Outer shell of a toy pony's left foreleg: it carries a free wheel and hangs on the body. x runs left from the middle plane, y back from the axle, z up from the floor.

- Body: seat at x 33. Hexagon socket, 5.54 across at its mouth and 6 deep, at (y 15, z 108). Round socket, 6.3 wide and 2 deep, at (12.5, 98.5), with a 2.6 screw from inside.
- Inner cover: joint at x 46.5, going to 42 at z 95 and out to 60 round the heel. 2.6 screws at (3.5, 61) and (-3, 14), seats at x 44.5 and 52. Its 1.8 wall lies on the body's seat, with holes of 5.8 at (15, 108) and 6.4 at (12.5, 98.5). A 10.4 sleeve on it keys into the body at (10, 88.5) and takes the other end of the wheel's pull.
- Axle: 2 mm steel pin from x 65.2, z 22.5, knurled to 2.2. The wheel's spindle starts at x 71.3.
- Bearing cup: 33.8 inside, rim at x 67.2. 2.2 screws at (-12.1, 29.6) and (-0.1, 8.5), seats at x 76.6.

A 90 N pull at the wheel puts 305 N of shear on the hexagon. 100,000 a year.

All fixings lie parallel to the axle, so the shell is injection moulded in ABS and drawn that way. Walls are 1.8.

A 5.5 mm peg enters the hexagon and is pressed in by 0.08 against the flats. With its 2.5 core it has 18.8 mm² of section, so 305 N gives 16 MPa. The cover's hole backs the peg at the seat, so the load shears it there and doesn't bend it from its root. A 6 mm post takes the body's screw. It ends 0.1 short of its socket's floor, so the screw draws the leg onto the seat and not the post onto the floor. A web joins peg and post at their roots.

At the ankle, a 33.6 pilot centres the bearing cup, and two 4.6 posts rise to its screw seats. The axle pin's seat is nearly 6 deep. It is straight at 1.98 for its first 4 mm and narrows slightly beyond, so the grip doesn't fade with depth.

The model, in CadQuery:

```python
"""Left foreleg."""

import math
import cadquery as cq

LIMB_WALL = 1.8
DRAFT = 0.6
POCKET_RIB = 1.3
FAIRNESS = 0.06  # how closely a skin follows its sections
BEYOND = 50  # bosses and ribs run on this far, and end where they meet the wall
BIG = dict(pilot=2.15, boss=5.4)
SMALL = dict(pilot=1.8, boss=4.6)
WHEEL_D = 45
AXLE_Z = WHEEL_D / 2
FORELEG = [
    (9, 2, 2, 0, 0), (15, -12, 17, 10.5, 8.5), (26, -14.5, 25, 13.5, 10.5), (40, -11, 27, 14, 11), (55, -11, 25, 13.5, 11.5),
    (68, -12.5, 21, 13, 12), (84, -9, 23.5, 12, 12.5), (100, -2, 28, 12, 11.5), (112, 6, 26, 9.5, 7.5), (117, 16.5, 16.5, 0, 0),
]
LEG_FULLNESS = 2.4
LEG_SEAM = [(-5, 46.5), (40, 46.5), (68, 44.5), (95, 42), (125, 36.5)]  # z, x
SEAM_STEP, SEAM_STEP_SLANT = [(-60, 60), (-8, 60), (8, 35)], 42  # the seam steps out round the heel: distance above the axle along the slant, x
ANKLE_BEND = [(0, 44.5, 66, 0), (1, 45, 56, 4), (2, 45.5, 46, 14), (3, 46.5, 38.5, 28), (4, 49, 32.5, 43), (5, 53, 27, 59), (6, 60, 23.3, 77), (7, 68.5, AXLE_Z, 90)]
DRUM_D, DRUM_END, DRUM_TAPER, HEEL = 38.4, 67.2, 0.025, (34, 56)
LEG = dict(seat=33, peg=(15, 108), post=(12.5, 98.5), cores=(47, 51), screws=[(3.5, 61, 44.5, 55), (-3, 14, 52, 66)])
PEG_D = 5.5
POST_D = 6
PEG_CORE = 2.5
PEG_REACH = 6
POST_REACH = 2
POST_NIP = 0.1  # the post ends short of its socket's floor, so that the screw draws the leg's flat onto the seat
MOTOR_FACE = 64.3
MOTOR_RISE = 7
MODULE = 0.5
PINION = 9
LAY_WHEEL = 24
AXLE_WHEEL = 27
GEAR_STEP = 3.15
AXLE_PIN_X = 65.2
KNURL_BORE = 1.98
DECK_X = 68
CARRIER_D = 36.4
CARRIER_WALL = 1.3
CARRIER_SCREW_R, CARRIER_SCREW_ANGLE, CARRIER_SEAT = 14, 120, 76.6
MESH_CLOSER = 0.05  # under load the gears ride 0.1 apart on their pins; so set, a tooth pair is always in mesh
LAY_R, MOTOR_MESH = (MODULE * (PINION + wheel) / 2 - MESH_CLOSER for wheel in (AXLE_WHEEL, LAY_WHEEL))
LAY_ANGLE = math.degrees(math.asin((LAY_R**2 + MOTOR_RISE**2 - MOTOR_MESH**2) / (2 * LAY_R * MOTOR_RISE)))


def tan(degrees):
    return math.tan(math.radians(degrees))


def polar(r, degrees):
    return r * math.cos(math.radians(degrees)), r * math.sin(math.radians(degrees))


def between(table, s):
    """The value at s on straight lines through the table's points."""
    k = min(max(sum(row[0] <= s for row in table), 1), len(table) - 1)
    (a, p), (b, q) = table[k - 1], table[k]
    return p + (q - p) * min(max((s - a) / (b - a), 0), 1)


class Fair:
    """Fair curves through rows of sizes. An end that is shut closes as a dome."""

    def __init__(self, rows, shut=(False, False)):
        self.rows, self.shut, self.span = rows, shut, (-shut[0], shut[1])
        self.t = [self.angle(row[0]) for row in rows]
        steps = [b - a for a, b in zip(self.t, self.t[1:])]
        rates = [[(q - p) / h for p, q in zip(a, b)] for a, b, h in zip(rows, rows[1:], steps)]
        self.bend = [[0] * len(rows[0]) for _ in rows]
        for _ in range(40):
            for k in range(1, len(rows) - 1):
                g, h = steps[k - 1], steps[k]
                self.bend[k] = [(6 * (q - p) - g * a - h * b) / (2 * (g + h)) for p, q, a, b in zip(rates[k - 1], rates[k], self.bend[k - 1], self.bend[k + 1])]

    def angle(self, s):
        share = min(max((s - self.rows[0][0]) / (self.rows[-1][0] - self.rows[0][0]), 0), 1)
        return math.acos(-self.span[0] - (self.span[1] - self.span[0]) * share) if any(self.shut) else share

    def __call__(self, s):
        t = self.angle(s)
        k = min(sum(turn <= t for turn in self.t), len(self.t) - 1)
        h = self.t[k] - self.t[k - 1]
        u = (t - self.t[k - 1]) / h
        return [p + (q - p) * u - h * h * u * (1 - u) * ((2 - u) * a + (1 + u) * b) / 6 for p, q, a, b in zip(self.rows[k - 1], self.rows[k], self.bend[k - 1], self.bend[k])][1:]

    def stations(self, count, tip=0.035):
        a, b = self.t[0] + tip * self.shut[0], self.t[-1] - tip * self.shut[1]
        turns = [a + (b - a) * k / (count - 1) for k in range(count)]
        shares = [(-math.cos(t) - self.span[0]) / (self.span[1] - self.span[0]) for t in turns] if any(self.shut) else turns
        return [self.rows[0][0] + (self.rows[-1][0] - self.rows[0][0]) * share for share in shares]


def skin(rings, inset=0):
    """A smooth solid through rings of points, or the one that lies so far inside it."""
    count, last = len(rings[0]), len(rings) - 1

    def centre(ring):
        return sum(ring, cq.Vector()) * (1 / count)

    def normal(i, j):
        return (rings[i][(j + 1) % count] - rings[i][j - 1]).cross(rings[min(i + 1, last)][j] - rings[max(i - 1, 0)][j]).normalized()

    way = math.copysign(inset, normal(last // 2, 0).dot(rings[last // 2][0] - centre(rings[last // 2])))
    moved = [[p - normal(i, j) * way for j, p in enumerate(ring)] for i, ring in enumerate(rings)]
    for i in (0, last):  # flat ends
        axis = (rings[i][0] - rings[i][count // 2]).cross(rings[i][count // 4] - rings[i][3 * count // 4]).normalized()
        middle = centre(moved[i])
        moved[i] = [p - axis * axis.dot(p - middle) for p in moved[i]]
    side = cq.Face.makeSplineApprox([ring + ring[:1] for ring in moved], tol=FAIRNESS, minDeg=3)
    rims = sorted(side.Edges(), key=lambda edge: (edge.startPoint() - edge.endPoint()).Length)[:2]
    ends = [cq.Face.makeFromWires(cq.Wire.assembleEdges([rim])) for rim in rims]
    return cq.Workplane(obj=cq.Solid.makeSolid(cq.Shell.makeShell([side, *ends])))


def spun(x, at, profile):
    """A solid of revolution about a line along X through at (y, z), from (radius, height) corners."""
    return cq.Workplane("XY", origin=(x, *at)).polyline([(h, r) for r, h in profile]).close().revolve(360, (0, 0, 0), (1, 0, 0))


def boss(x, at, d, length=BEYOND, draft=DRAFT, lead=0):
    """A round boss or core pin that widens from its free end, which lies at x."""
    way = math.copysign(1, length)
    tip = [(d / 2 - lead, 0), (d / 2, way * lead)] if lead else [(d / 2, 0)]
    return spun(x, at, [(0, 0), *tip, (d / 2 + (abs(length) - lead) * tan(draft), length), (0, length)])


def bore(x, at, d, depth, lead=0.3, draft=DRAFT):
    """A cored hole with a lead-in at its mouth, which lies at x."""
    way = math.copysign(1, depth)
    return spun(x, at, [(0, -way * 0.2), (d / 2 + lead + 0.2, -way * 0.2), (d / 2, way * lead), (d / 2 - (abs(depth) - lead) * tan(draft), depth), (0, depth)])


def rib(x, a, b, thick):
    """A rib from a to b that thickens from its free edge, which lies at x."""
    a, b, grow = cq.Vector(x, *a), cq.Vector(x, *b), BEYOND * tan(DRAFT)
    long, along = (b - a).Length, (b - a).normalized()
    across = along.cross(cq.Vector(1, 0, 0))
    wedge = cq.Solid.makeWedge(long, BEYOND, thick, -grow, -grow, long + grow, thick + grow)
    return cq.Workplane(obj=wedge.moved(cq.Plane(a - across * (thick / 2), along, across).location))


def outward(x):
    """All that lies further out than x."""
    return cq.Workplane("YZ", origin=(x, 0, 0)).rect(400, 400).extrude(100)


def leg_seam(y, z):
    across, up = polar(1, 90 - SEAM_STEP_SLANT)
    return max(between(LEG_SEAM, z), between(SEAM_STEP, y * across + (z - AXLE_Z) * up))


def leg_rings():
    """Sections of the shank, which fan round the ankle, where it blends into the drum."""
    rows, bend, n = Fair(FORELEG, (True, True)), Fair(ANKLE_BEND), LEG_FULLNESS

    def outside(x, y, z):
        front, rear, inner, outer = rows(z)
        u, v = x - between(LEG_SEAM, z), y - (front + rear) / 2
        full = (abs(u / max(outer if u > 0 else inner, 0.01)) ** n + abs(2 * v / max(rear - front, 0.01)) ** n) ** (1 / n)
        shank = math.hypot(u, v) * (1 - 1 / max(full, 1e-6)) + 2 * max(FORELEG[0][0] - z, 0)
        seam, r = leg_seam(y, z), DRUM_D / 2
        heel = max(min(seam, HEEL[1]) - x, 0) / (min(seam, HEEL[1]) - HEEL[0])
        drum = r * ((math.hypot(y, z - AXLE_Z) / r) ** 2.2 + heel**2.2) ** (1 / 2.2) - r + DRUM_TAPER * abs(x - seam)
        blend = min(max((z - AXLE_Z + 0.8 * y) / 3, 1), 5)
        return min(shank, drum) - max(blend - abs(shank - drum), 0) ** 2 / (4 * blend)

    def ring(x, y, z, tilt):
        points, (c, s) = [], polar(1, tilt)
        for u, v in [polar(1, 360 * k / 48) for k in range(48)]:
            near, far = 0, 32
            for _ in range(18):
                r = (near + far) / 2
                near, far = (near, r) if outside(x + r * u * c, y + r * v, z + r * u * s) > 0 else (r, far)
            points.append(cq.Vector(x + r * u * c, y + r * v, z + r * u * s))
        return points

    def middle(z):
        return (rows(z)[0] + rows(z)[1]) / 2

    shank = [ring(between(LEG_SEAM, z), middle(z), z, 0) for z in rows.stations(72)[::-1] if z > ANKLE_BEND[0][2] + 1]
    ankle = [ring(x, middle(z) * math.cos(math.radians(tilt)), z, tilt) for x, z, tilt in map(bend, bend.stations(37))]
    return shank + ankle


def cover_zone():
    """All that lies on the cover's side of a leg's seam."""
    across, up = polar(1, 90 - SEAM_STEP_SLANT)
    seam = [(-60, LEG_SEAM[0][1]), *LEG_SEAM[1:], (160, LEG_SEAM[-1][1]), (160, -10), (-60, -10)]
    step = [*SEAM_STEP, (SEAM_STEP[-1][0], 0), (SEAM_STEP[0][0], 0)]
    slant = cq.Plane(origin=(0, 0, AXLE_Z), xDir=(1, 0, 0), normal=(0, -up, across))
    heel = cq.Workplane(slant).polyline([(x, q) for q, x in step]).close().extrude(60, both=True)
    return cq.Workplane("XZ").polyline([(x, z) for z, x in seam]).close().extrude(80, both=True).union(heel)


AXLE_AT = (0, AXLE_Z)
CARRIER_SCREWS = [(y, AXLE_Z + z) for y, z in (polar(CARRIER_SCREW_R, LAY_ANGLE + way * CARRIER_SCREW_ANGLE) for way in (1, -1))]

# Peg and screw post: x of the free end, place, diameter, hole and the x of its floor
LEG_POSTS = [
    (LEG["seat"] - PEG_REACH, LEG["peg"], PEG_D, PEG_CORE, LEG["cores"][0]),
    (LEG["seat"] - POST_REACH + POST_NIP, LEG["post"], POST_D, BIG["pilot"], LEG["cores"][1]),
]


def leg_outside(rings):
    """The leg's skin with the deck for the axle pin and the bearing cup, here called the carrier."""
    part = skin(rings).cut(outward(DRUM_END))
    part = part.union(boss(DECK_X, AXLE_AT, CARRIER_D - 2 * CARRIER_WALL - 0.2, -1, lead=0.3))  # pilot for the carrier
    for at in CARRIER_SCREWS:
        part = part.union(boss(CARRIER_SEAT, at, SMALL["boss"], DECK_X - CARRIER_SEAT - 0.5))
    mouth = DECK_X + GEAR_STEP
    part = part.union(boss(mouth, AXLE_AT, 4.2, -3.5))
    for at in CARRIER_SCREWS:
        part = part.cut(bore(CARRIER_SEAT, at, SMALL["pilot"], DECK_X - CARRIER_SEAT))
    # the axle pin's seat is straight where it grips, and has draft beyond
    part = part.cut(spun(0, AXLE_AT, [
        (0, mouth), (KNURL_BORE / 2 + 0.2, mouth), (KNURL_BORE / 2, mouth - 0.2),
        (KNURL_BORE / 2, DRUM_END), (KNURL_BORE / 2 - 0.025, AXLE_PIN_X), (0, AXLE_PIN_X),
    ]))
    for x, at, d, _, _ in LEG_POSTS:
        part = part.union(boss(x, at, d, PEG_REACH + 5, lead=0.4))
    return part


def leg_hollow(rings):
    """The room in the outer shell, less its posts and ribs."""
    room = skin(rings, LIMB_WALL).cut(outward(DECK_X - LIMB_WALL)).union(cover_zone())
    for x, at, d, _, _ in LEG_POSTS:
        room = room.cut(boss(x, at, d, lead=0.4))
    room = room.cut(boss(MOTOR_FACE, AXLE_AT, 6, 3))  # deepens the axle pin's seat
    room = room.cut(rib(between(LEG_SEAM, LEG["post"][1]) + 0.5, LEG["peg"], LEG["post"], POCKET_RIB))  # web at the root of the posts
    for y, z, x, _ in LEG["screws"]:
        room = room.cut(boss(x, (y, z), BIG["boss"], lead=0.3))
    for y, z, x, floor in LEG["screws"]:
        room = room.union(bore(x, (y, z), BIG["pilot"], floor - x))
    for x, at, _, hole, floor in LEG_POSTS:
        room = room.union(bore(x, at, hole, floor - x))
    return room


# A moulded shell: its outer body less the room that the core forms
rings = leg_rings()
result = leg_outside(rings).cut(leg_hollow(rings))
```
